Covers the keys and frames the display of a lab machine; wiped with ethanol. Sizes run from the display's centre, x right, y up.
- It lies on a flat plastic face, free from x -77.6 to 130 and y -58 to 52.
- Display: 116 x 62 must stay visible. A clear window, 124 x 70, is stuck beneath.
- 19 switches: y -44 at x ±14.7 and ±44.1; x 72.5 at y 21.8, 7, -7.8 and -22.6; x 88, 101.5 and 115 at y 7, -7.8 and -22.6; x 88 and 115 at y -37.4.
- Each switch's plunger stands 0.4 mm above the face in a 12 mm hole, takes 2.6 N and moves 0.25 mm. Round the hole the face is sunk 0.3 mm, 16 mm across.
- No key may be held down by build-up of tolerances, and the click must be felt.
- 600 a year.

One film over all 19 keys leaves no gaps for liquid. It is polycarbonate, 0.25 mm thick, embossed hot and then routed to shape. Thin film matters, because the finger bends it as well as pressing the switch, and a stiff film would drown the click.

Each key is a flat-topped boss, 9 mm across at its foot and raised 0.65 mm. The plunger stands 0.4 mm high, so 0.25 mm of air is left under the boss; that takes up the scatter of film, board and switch. The boss is much smaller than the 16 mm recess, so the film round it can give. I estimate 5.4 N at the finger when the switch snaps, to be tested.

The outline is 203.5 x 106.5 mm, just inside the flat face. The opening is 116 x 62 mm, so the window overlaps it by 4 mm all round for the bond. All outer and opening corners have a 2 mm radius, which suits the router and is less likely to lift or tear.

The part in FreeCAD (millimetres):

```python
"""Keypad. The display's centre is at x -62, y -52 here, and z is 0 on the film's underside."""

import FreeCAD as App
import Part
from FreeCAD import Vector

FILM = 0.25
FILM_CORNER = 2
KEYPAD = (-139.5, 64, -108, -1.5)
SCREEN = (-62, -52)
SCREEN_W = 116
SCREEN_H = 62
KEY_X, KEY_Y, KEY_DX, KEY_DY, SOFT_DX, SOFT_Y = 26, -45, 13.5, 14.8, 29.4, -96
KEY_AT = [*[(SCREEN[0] + SOFT_DX * (k - 1.5), SOFT_Y) for k in range(4)], *[(10.5, KEY_Y - KEY_DY * k) for k in range(-1, 3)],
          *[(KEY_X + KEY_DX * i, KEY_Y - KEY_DY * k) for k in range(3) for i in range(3)], *[(KEY_X + KEY_DX * i, KEY_Y - KEY_DY * 3) for i in (2, 0)]]
KEY_D = 9
KEY_RISE = 0.65


def rounded_film(x, y, width, height):
    """A film with rounded corners, its low corner at (x, y)."""
    film = Part.makeBox(width, height, FILM, Vector(x, y, 0))
    corners = [e for e in film.Edges if abs(e.Length - FILM) < 1e-6]
    return film.makeFillet(FILM_CORNER, corners)


def key_domes(t=0):
    """Flat-topped keys, under a film t thick."""
    r = KEY_D / 2 + t / 2
    return [Part.makeCone(r, r - 0.4, KEY_RISE, Vector(x, y, t)) for x, y in KEY_AT]


x0, x1, y0, y1 = KEYPAD
keypad = rounded_film(x0, y0, x1 - x0, y1 - y0)
keypad = keypad.cut(rounded_film(SCREEN[0] - SCREEN_W / 2, SCREEN[1] - SCREEN_H / 2, SCREEN_W, SCREEN_H))
keypad = keypad.multiFuse(key_domes(FILM)).removeSplitter()
keypad = keypad.cut(key_domes())

result = keypad.removeSplitter()
Part.show(result)
```
